- Closes the lower end of a small waterproof servo. 20,000 a year.
- Datum: outside face z = 0, centre of outline. The case begins at z = 3: 40.6 x 20.7 mm, corners 2 mm, with a recess 38.1 x 18.2 mm, corners 1.1 mm, 1.3 mm deep.
- The case carries the seal, which needs a flat face against it.
- Six 1.6 mm screws: (±17.6, ±7.6) and (-3, ±8.2). Flanges 3.8 mm, heads 1.35 mm high, none proud of the outside. Each pulls 125 N and carries a ring of 0.5 mm cord.
- Motor at x = 10: back face at z = 3, solder tags down to z = 1.7 at y = ±5.5, and the wires on them down to z = 1.55. A silicone pad, 7 mm across and 2 mm thick, must press on it.
- Circuit board: underside at z = 11.5, edges at y = ±9 near x = -10.7. It must not drop off its seat. Round those edges the case is hollowed 18.2 mm wide and 11 mm long, up to z = 12.5.
- Mud and immersion.

Six sealed screw seats, a locating lip and two board supports in one piece point to a moulding. PA6-GF30 is stiff enough to keep the seal pressed between screws.

The floor is 1.3 mm thick. That clears the motor's tags by 0.4 mm and their wires by 0.25 mm, and squeezes the pad by 0.3 mm, inside a low ring that keeps it in place.

Head recesses are 1.5 mm deep. Under each is a gland 2.8 mm across and 0.38 mm deep, which squeezes the cord by 24 percent. The flange then rests on the annulus outside it: 125 / 5.2 mm² = 24 MPa. At y = ±8.2 a closed 4.2 mm recess would leave 0.05 mm of wall at most, so those two run out to the side.

The lip has 0.25 mm of play and a chamfer. It and the screw bosses inside it are 1.2 mm high, 0.1 mm short of the bottom of the case's recess. At the full 1.3 mm, a lip moulded 0.05 mm too high would hold the rim that far off the case and ease the seal. Two posts rise to 0.15 mm below the board, close to the side walls. Outer walls and posts are drafted, and the parting is at the rim. The lip, tray, bosses, pad ring, head recesses and screw holes are up to 3 mm deep, and straight they would drag in the mould. They have 0.6 degrees, which is 0.03 mm in 3 mm. At their narrowest the corner recesses are still 3.97 mm across, round a 3.8 mm flange, and the screw holes 1.77 mm, round a 1.6 mm screw.

The part in CadQuery (millimetres):

```python
"""Bottom cover."""

import math
import cadquery as cq

CASE_L, CASE_W, CASE_R = 40.6, 20.7, 2.0
BOTTOM_H = 3.0
FLOOR = 1.3
PIN_DRAFT = 0.6  # degrees, on all but the outer walls
POCKET_L, POCKET_W, POCKET_R = 38.1, 18.2, 1.1  # recess in the case
REGISTER_PLAY, LIP_PLAY = 0.1, 0.25  # of the motor pad in its ring, and of the lip in the case
LIP_H, LIP_T = 1.2, 0.9  # pilot lip, 0.1 short of the bottom of the case's recess
LEAD_IN = 0.3
SEAT_T = 1.2
BOTTOM_DRAFT, BOTTOM_EDGE_R, BOTTOM_RECESS = 1.0, 0.3, 1.5
BOTTOM_SEAT_D, BOTTOM_BOSS_D, COUNTERBORE_D = 6.0, 4.0, 4.0
PROP_L, PROP_T, PROP_GAP = 5.0, 1.3, 0.15  # posts that keep the board on its ledges
SCREW_HOLE_D = 1.8
RECESS_D = 4.2
SIDE_X, SIDE_Y = -3.0, 8.2
CORNER_X, CORNER_Y = 17.6, 7.6
SIDE_SCREWS = [(SIDE_X, side * SIDE_Y) for side in (1, -1)]
CORNER_SCREWS = [(end * CORNER_X, side * CORNER_Y) for end in (-1, 1) for side in (1, -1)]
SCREW_GLAND_D = 2.8
SCREW_GLAND_H = 0.38
Z_LEDGE = 12.5
LEDGE_X = -10.7


class Teeth:
    """A spur gear of 20 degrees."""

    def __init__(self, module, count):
        self.module = module
        self.count = count


def centres(pinion, wheel):
    return pinion.module * (pinion.count + wheel.count) / 2


MOTOR_PINION, FIRST_WHEEL = Teeth(0.3, 13), Teeth(0.3, 47)
THIRD_PINION, OUTPUT_WHEEL = Teeth(0.4, 13), Teeth(0.4, 42)
X_OUTPUT = -10.0
X_CENTRE = X_OUTPUT + centres(THIRD_PINION, OUTPUT_WHEEL)
X_MOTOR = X_CENTRE + centres(MOTOR_PINION, FIRST_WHEEL)  # 10 mm: the servo's gears set the motor's place
PAD_D = 7.0
PAD_RING_D = 8.6
PAD_RING_H = 0.6
BOARD_T = 1.0
Z_BOARD = Z_LEDGE - BOARD_T


def level(z):
    return cq.Workplane("XY", origin=(0, 0, z))


def rounded_rect(length, width, radius, points=((0, 0),)):
    return cq.Sketch().push(list(points)).rect(length, width).reset().vertices().fillet(radius)


def side_notches(z, width):
    """A notch round each side screw that runs out to the side of the case."""
    points = [(x, y + math.copysign(width / 2, y)) for x, y in SIDE_SCREWS]
    return level(z).pushPoints(points).slot2D(2 * width, width, 90)


def corner_blocks(z, radius):
    """A block round each corner screw that runs out into its corner."""
    points = [(x + math.copysign(radius, x), y + math.copysign(radius, y)) for x, y in CORNER_SCREWS]
    return level(z).placeSketch(rounded_rect(4 * radius, 4 * radius, radius, points))


lip_l, lip_w, lip_r = POCKET_L - LIP_PLAY, POCKET_W - LIP_PLAY, POCKET_R
top = BOTTOM_H + LIP_H

# as the mould's core forms it, round the seats of the screw heads and the screw bosses
tray = level(FLOOR).rect(lip_l - 2 * LIP_T, lip_w - 2 * LIP_T).extrude(top, taper=-PIN_DRAFT)
for diameter, height in ((BOTTOM_SEAT_D, BOTTOM_RECESS + SEAT_T - FLOOR), (BOTTOM_BOSS_D, top)):
    tray = tray.cut(
        level(FLOOR)
        .pushPoints(CORNER_SCREWS + SIDE_SCREWS)
        .circle(diameter / 2)
        .extrude(height, taper=PIN_DRAFT)
    )

cover = (
    level(BOTTOM_H)
    .placeSketch(rounded_rect(CASE_L, CASE_W, CASE_R))
    .extrude(-BOTTOM_H, taper=BOTTOM_DRAFT)
    .faces("<Z")
    .edges()
    .fillet(BOTTOM_EDGE_R)
)

# pilot lip
lip = (
    level(BOTTOM_H)
    .placeSketch(rounded_rect(lip_l, lip_w, lip_r))
    .extrude(LIP_H, taper=PIN_DRAFT)
    .faces(">Z")
    .edges()
    .chamfer(LEAD_IN)
)
cover = cover.union(lip).cut(tray)

# ring round the motor pad
ring = (
    level(FLOOR)
    .center(X_MOTOR, 0)
    .circle(PAD_RING_D / 2)
    .extrude(PAD_RING_H, taper=PIN_DRAFT)
    .cut(
        level(FLOOR)
        .center(X_MOTOR, 0)
        .circle((PAD_D + REGISTER_PLAY) / 2)
        .extrude(PAD_RING_H, taper=-PIN_DRAFT)
    )
)
cover = cover.union(ring)

# posts under the board's edges
posts = (
    level(FLOOR)
    .pushPoints([(LEDGE_X, side * (lip_w - PROP_T) / 2) for side in (1, -1)])
    .rect(PROP_L, PROP_T)
    .extrude(Z_BOARD - PROP_GAP - FLOOR, taper=PIN_DRAFT)
)
cover = cover.union(posts)

# head recesses
cover = cover.cut(side_notches(0, RECESS_D).extrude(BOTTOM_RECESS, taper=PIN_DRAFT)).cut(
    level(0).pushPoints(CORNER_SCREWS).circle(COUNTERBORE_D / 2).extrude(BOTTOM_RECESS, taper=PIN_DRAFT)
)

# glands and screw holes
for diameter, depth in ((SCREW_GLAND_D, SCREW_GLAND_H), (SCREW_HOLE_D, top - BOTTOM_RECESS)):
    cover = cover.cut(
        level(BOTTOM_RECESS)
        .pushPoints(CORNER_SCREWS + SIDE_SCREWS)
        .circle(diameter / 2)
        .extrude(depth, taper=PIN_DRAFT)
    )

# the lip is notched at each screw
cover = cover.cut(corner_blocks(BOTTOM_H, SCREW_HOLE_D / 2).extrude(LIP_H, taper=-PIN_DRAFT)).cut(
    side_notches(BOTTOM_H, SCREW_HOLE_D).extrude(LIP_H, taper=-PIN_DRAFT)
)

result = cover
```
